- Closes the free end of a brush roller and carries the pin on which that end turns.
- Datum: the end face of the roller's ABS tube, plus outward. The tube is 20 mm outside and 16 mm inside.
- A rubber sleeve round the tube ends at the same face. It is 25.6 mm across and has three open grooves, 11 to 12.8 mm from the axis, whose bristle strips must not slide out.
- A steel pin, 3 × 14 mm, knurled at one end, reaches to +8 mm. A ball bearing sits on it from +4.2 to +7.2 mm.
- A felt washer, 20 mm across, lies between +2 and +4 mm and turns with the roller.
- Load on the bearing about 5 N, at 1,250 rpm.
- Hair and fine dust. 30,000 a year.

Three jobs meet here: hold the pin true, centre it in the tube, and shut in the bristle strips. ABS bonds well to the ABS tube, and one moulding does all three.

- The flange is 25.6 mm across, so it covers the grooves to the sleeve's edge. It is 2 mm thick and gives the felt washer its seat.
- A spigot 6 mm long enters the tube. At 15.94 mm it centres the plug and leaves 0.03 mm a side for adhesive. Its end is chamfered.
- The spigot is a thin ring, and the pin has its own boss of 6.5 mm inside it. A solid plug of 16 mm would sink and pull the bore off centre.
- The bore is 2.97 mm, a light press on the pin, and 8 mm deep. That is over twice the 3.7 mm by which the bearing's middle overhangs the flange. It is closed at the bottom, which sets how far the pin goes in.

The model, in CadQuery:

```python
"""Idle plug."""

import cadquery as cq

WALL = 2.0
DRAFT = 0.6
PIN_SEAT = 0.99
TUBE_R = 10
SLEEVE_OUT = 12.8


def roller_plug():
    """A flange on the tube's end, and a spigot into it."""
    bore = TUBE_R - WALL - 0.03
    profile = [
        (0, 0),
        (bore - 1.8, 0),
        (bore - 1.6, -6),
        (bore - 0.5, -6),
        (bore - 0.06, -5.4),
        (bore, 0),
        (SLEEVE_OUT, 0),
        (SLEEVE_OUT, WALL),
        (0, WALL),
    ]
    return cq.Workplane("YZ").polyline(profile).close().revolve(360, (0, 0), (0, 1))


boss = cq.Workplane("YX").circle(6.5 / 2).extrude(7.2, taper=DRAFT)

plug = (
    roller_plug()
    .union(boss)
    .faces(">Z")
    .workplane(origin=(0, 0, WALL))
    .hole(3 * PIN_SEAT, WALL + 6)
)

result = plug
```
